Under the smoked roof window of a toy car, a dark carrier hides the inside and lets light out as three nested rings. Sizes in mm; x from the centre line, y rearward, z up from the table.

- Hangs in a shield-shaped opening, about 75 x 50, from four shell bosses at (±18.5, -31) and (±22.5, 34). They are 4.2 across, end at z 28.3 and have holes for 2 mm screws.
- Carries the window, 1.3 thick and domed to about z 45. A hand may lean on it with 100 N.
- A light guide comes from below, its plate's top at z 38.4. Its ribs are 1.9 wide, on rounded rectangles of 24.8 x 35.4, 16 x 25 and 8.4 x 14 about (0, 0.5), broken at the centre line. Its plate has two holes, 4.5 across, in line with the lamp board's screws, for posts to pass through.
- A lamp board below it has screw holes at (0, -21.5) and (0, 0.5), top face at z 34.2.
- No light may leak elsewhere. 30,000 a year.

Black ABS blocks the light and moulds crisply round narrow slots; cavity and core meet in the slots, so they need no cutting. They are 2.1 mm wide, 0.1 mm clear of the ribs on each side. At the breaks on the centre line, bridges hold the islands between the rings.

The window lies in a bed with a 1 mm black rim round it. Under the bed the wall is 1.2 mm.

The load from a hand goes down into four ears, 2.2 mm thick, which hang on screws under the shell's bosses. A cup 2.5 mm high rises round each boss; it stiffens the ear and locates the mask. Two cross walls, 1 mm thick, run from ear to ear and keep the skirt from spreading.

Two posts, 4.2 mm across, take the lamp board's screws. Short bars beside them stop the light guide at z 38.4, so its ribs cannot press on the window.

CAD program (build123d, mm):

```python
"""Ring mask. The black carrier of the smoked canopy: it hides the inside and lets light out through its slots."""

import math
from functools import cache
from build123d import *

DRAFT = 1
LEAN = math.tan(math.radians(DRAFT))
CANOPY = [(7, -39.5), (10.5, -39.5), (11.5, -36.5), (15.5, -25), (16.5, -20.5), (20, -17.5), (22.5, -10), (24.5, 2), (26, 12), (24, 21),
          (21.5, 28.5), (20, 32), (16.5, 32.5), (7, 35.5)]
CANOPY_Z = 35  # the height at which that outline holds
SEAM = 0.15
DOME_X, DOME_Y = (0, 7, 13.5, 19.5, 27), (-42, -35, -24, -11, 3, 17, 24, 32, 39)
DOME = [(36, 36, 35.5, 33.5, 30), (40.5, 40.5, 38.5, 36.5, 32), (44, 44, 43.5, 41.5, 33), (45.5, 45.5, 45.5, 42, 32), (45.5, 45.5, 45, 40.5, 32.5),
        (43.5, 43.5, 43, 40, 33.5), (40.5, 40.5, 40.5, 39, 32), (37.5, 37.5, 37, 36.5, 32.5), (34, 34, 32, 30.5, 30)]
CANOPY_T, CANOPY_RIM = 1.3, 1  # the black rim of the mask runs round the smoked canopy
LINER_T, ADHESIVE = 1.2, 0.05
RING_Y, RING_W, RING_BREAK = 0.5, 1.8, 2.8
RINGS = [(24.8, 35.4, 10.8), (16, 25, 7.2), (8.4, 14, 3.8)]  # width, length and corner radius of each light ring's middle line
EARS = [(18.5, -31), (22.5, 34)]
EAR_Z = 28.3
EAR_T = 2.2
EAR_ROOTS = (1.5, -3)
EAR_CUP = 2.5
BULKHEADS = (-31.6, 28)  # across the mask, from ear to ear
GUIDE_POSTS, GUIDE_FLOORS = [(0, -21.5), (0, RING_Y)], (41.3, 42.6)
GUIDE_Z = 38.4
GUIDE_SPACE = 3
PILOT_D = 1.6
CLEAR_D = 2.3
BOSS_D = 4.2
TOWER_D = 6.8
BOARD_T = 1
RING_BOARD_Z = GUIDE_Z - LINER_T - GUIDE_SPACE - BOARD_T


def mirrored(half):
    """A whole outline from its left half."""
    return half + [(-x, y) for x, y in reversed(half)]


def spline(points, steps, closed=False):
    """Points at even steps along the cubic B-spline of a control polygon."""
    spans = len(points) if closed else len(points) - 3
    points = [points[-1], *points, *points[:2]] if closed else points
    knots = list(range(-3, spans + 4)) if closed else [0] * 3 + list(range(spans + 1)) + [spans] * 3
    curve = []
    for step in range(spans * steps + (not closed)):
        t, k = step / steps, min(step // steps, spans - 1)
        d = points[k:k + 4]
        for r in (1, 2, 3):
            d = [d[i] + (d[i + 1] - d[i]) * ((t - knots[k + i + r]) / (knots[k + i + 4] - knots[k + i + r])) for i in range(4 - r)]
        curve.append(d[0])
    return curve


def surface(net, across, up, depth, closed=False):
    """Rows of points that lie depth(point) under the smooth surface of a control net."""
    rows = [spline(list(row), across, closed) for row in zip(*(spline(rib, up) for rib in net))]
    near = lambda k, count, ring=False: ((k - 1) % count, (k + 1) % count) if ring else (max(k - 1, 0), min(k + 1, count - 1))
    sunk = []
    for i, row in enumerate(rows):
        below, above = near(i, len(rows))
        sunk.append([])
        for j, point in enumerate(row):
            before, after = near(j, len(row), closed)
            sunk[i].append(point - (row[after] - row[before]).cross(rows[above][j] - rows[below][j]).normalized() * depth(point))
    return sunk


@cache
def dome(depth=0):
    """All that lies depth under the canopy's surface."""
    net = [[Vector(math.copysign(DOME_X[abs(k)], k), y, row[abs(k)]) for y, row in zip(DOME_Y, DOME)] for k in range(-4, 5)]
    return Solid.extrude(Face.make_surface_from_array_of_points(surface(net, 4, 4, lambda p: depth), min_deg=3), (0, 0, -25))


def outline(points, grow=0, z=0):
    """The smooth closed curve inside an anticlockwise control polygon, grown outward."""
    corners = [Vector(x, y, z) for x, y in points]
    normals = [(b - a).normalized().cross(Vector(0, 0, 1)) for a, b in zip(corners[-1:] + corners, corners)]
    grown = [p + (m + n) * (grow / (1 + m.dot(n))) for p, m, n in zip(corners, normals, normals[1:] + normals[:1])]
    return Wire([Edge.make_bezier((a + b) / 2, b, (b + c) / 2) for a, b, c in zip(grown[-1:] + grown, grown, grown[1:] + grown[:1])])


def canopy_prism(grow, bottom, lean=LEAN):
    """The canopy's outline, drawn up from bottom with draft."""
    return Solid.make_loft([outline(mirrored(CANOPY), grow + (CANOPY_Z - z) * lean, z) for z in (bottom, 50)], ruled=True)


def rib(x0, x1, y0, y1, root, tip):
    """A block with draft, which has these sizes at its tip."""
    with BuildPart() as block:
        with BuildSketch(Plane.XY.offset(tip)):
            with Locations(((x0 + x1) / 2, (y0 + y1) / 2)):
                Rectangle(abs(x1 - x0), y1 - y0)
        with BuildSketch(Plane.XY.offset(root)):
            with Locations(((x0 + x1) / 2, (y0 + y1) / 2)):
                Rectangle(abs(x1 - x0) + abs(tip - root) * LEAN * 1.2, y1 - y0 + abs(tip - root) * LEAN * 1.2)
        loft(ruled=True)
    return block.part


def post(x, y, d, root, tip):
    """A round boss or core pin with draft, d across at its tip."""
    return Solid.make_cone(d / 2, d / 2 + abs(tip - root) * LEAN * 0.7, abs(tip - root), Plane((x, y, tip), z_dir=(0, 0, root - tip)))


def pilot(x, y, mouth, floor):
    """The hole for a tapping screw, with its lead-in."""
    with BuildPart() as hole:
        with BuildSketch(Plane.XZ):
            Polygon((0, -0.1), (PILOT_D / 2 + 0.4, -0.1), (PILOT_D / 2, 0.3), (PILOT_D / 2 - abs(floor - mouth) * LEAN * 0.6, abs(floor - mouth)),
                    (0, abs(floor - mouth)), align=None)
        revolve()
    return hole.part.moved(Plane((x, y, mouth), z_dir=(0, 0, floor - mouth)).location)


def rings(width, z):
    """The three light rings, each broken on the centre line."""
    with BuildSketch(Plane.XY.offset(z)) as pattern:
        with Locations((0, RING_Y)):
            for w, l, r in RINGS:
                RectangleRounded(w + width, l + width, r + width / 2)
                RectangleRounded(w - width, l - width, r - width / 2, mode=Mode.SUBTRACT)
            Rectangle(RING_BREAK + RING_W - width, 50, mode=Mode.SUBTRACT)
    return pattern.sketch


bed, bottom = CANOPY_T + ADHESIVE, EAR_Z - EAR_T
with BuildPart() as recess:
    add(canopy_prism(-SEAM - CANOPY_RIM - 0.1, EAR_Z, -LEAN))
    add(dome(bed), mode=Mode.SUBTRACT)
with BuildPart() as inside:
    add(dome(bed + LINER_T))
    add(canopy_prism(-SEAM - LINER_T, bottom - 1), mode=Mode.INTERSECT)
    add([post(x, y, BOSS_D, 50, RING_BOARD_Z + BOARD_T) for x, y in GUIDE_POSTS], mode=Mode.SUBTRACT)
    add([rib(x - 0.45, x + 0.45, y - 3.2, y + 3.2, 50, GUIDE_Z) for x, y in GUIDE_POSTS], mode=Mode.SUBTRACT)  # the light guide stops on these
    add([rib(-30, 30, y - 0.5, y + 0.5, 45, bottom) for y in BULKHEADS], mode=Mode.SUBTRACT)
with BuildPart() as cups:  # they stiffen the ears and locate the mask on the shell's bosses
    for (x, y), root in zip(EARS, EAR_ROOTS):
        with BuildSketch(Plane.XY.offset(bottom)):
            SlotCenterPoint((0.85 * x, y + root), (x, y), TOWER_D + 0.4)
        extrude(amount=EAR_T + EAR_CUP, taper=DRAFT)
        with BuildSketch(Plane.XY.offset(EAR_Z)):
            SlotCenterPoint((0.85 * x, y + root), (x, y), BOSS_D + 0.2)
        extrude(amount=EAR_CUP + 1, taper=-DRAFT, mode=Mode.SUBTRACT)
        add(post(x, y, CLEAR_D, EAR_Z + 1, bottom - 0.1), mode=Mode.SUBTRACT)
    mirror(about=Plane.YZ)
with BuildPart() as mask:
    add(dome())
    add(canopy_prism(-SEAM, bottom), mode=Mode.INTERSECT)
    add(cups.part)
    add(inside.part, mode=Mode.SUBTRACT)
    add(recess.part, mode=Mode.SUBTRACT)
    add([pilot(*at, RING_BOARD_Z + BOARD_T, floor) for at, floor in zip(GUIDE_POSTS, GUIDE_FLOORS)], mode=Mode.SUBTRACT)
    extrude(rings(RING_W + 0.3, GUIDE_Z - 2), 12, mode=Mode.SUBTRACT)

result = mask.part
```
